Coolant and oil mist must not get in under a square connector on a motor's cover. The connector's flange is 38.1 mm square, its body behind the flange is 27 mm in diameter, and it passes through a 30 mm opening in a flat, machined pad 40 mm square. Four M3 screws on a 29.36 mm square clamp it down on metal spacer rings, 5 mm outside and 1.2 mm high, so the gap under the flange is fixed. The seal for this gap is needed 2,000 times a year, and sees about 90 °C.

The gap is flat and of fixed height, so a plain sheet seal is enough. Nitrile rubber stands oil and coolant, and a simple die cuts it from sheet.

I choose 1.5 mm thickness. In the 1.2 mm gap it is squeezed by 0.3 mm, or 20%, however hard the screws are tightened.

The outline follows the 38.1 mm flange, with 3 mm corners. The middle hole is 28 mm, which clears the connector's body by 0.5 mm all round. Against the 30 mm opening in the pad, at least 4 mm of width remains as a sealing face at the middle of each side. The four screw holes are 5.2 mm, so that the spacer rings stand inside them and the rubber is not trapped under metal.

The model, in CadQuery:

```python
"""Signal gasket."""

import cadquery as cq

LEAD_IN = 0.5
PEDESTAL_R = 3
SIGNAL = dict(flange=38.1, holes=29.36, back=27)
GASKET_T = 1.5
SPACER = (3.2, 5, 1.2)  # the screws clamp through these, which leaves the gasket squeezed by 20%
receptacle = SIGNAL

sheet = (
    cq.Workplane("XY")
    .rect(receptacle["flange"], receptacle["flange"])
    .extrude(GASKET_T)
    .edges("|Z")
    .fillet(PEDESTAL_R)
    .faces(">Z")
    .workplane(origin=(0, 0, GASKET_T))
    .hole(receptacle["back"] + 2 * LEAD_IN)
    .faces(">Z")
    .workplane(origin=(0, 0, GASKET_T))
    .rarray(receptacle["holes"], receptacle["holes"], 2, 2)
    .hole(SPACER[1] + 2 * 0.1)
)

result = sheet
```
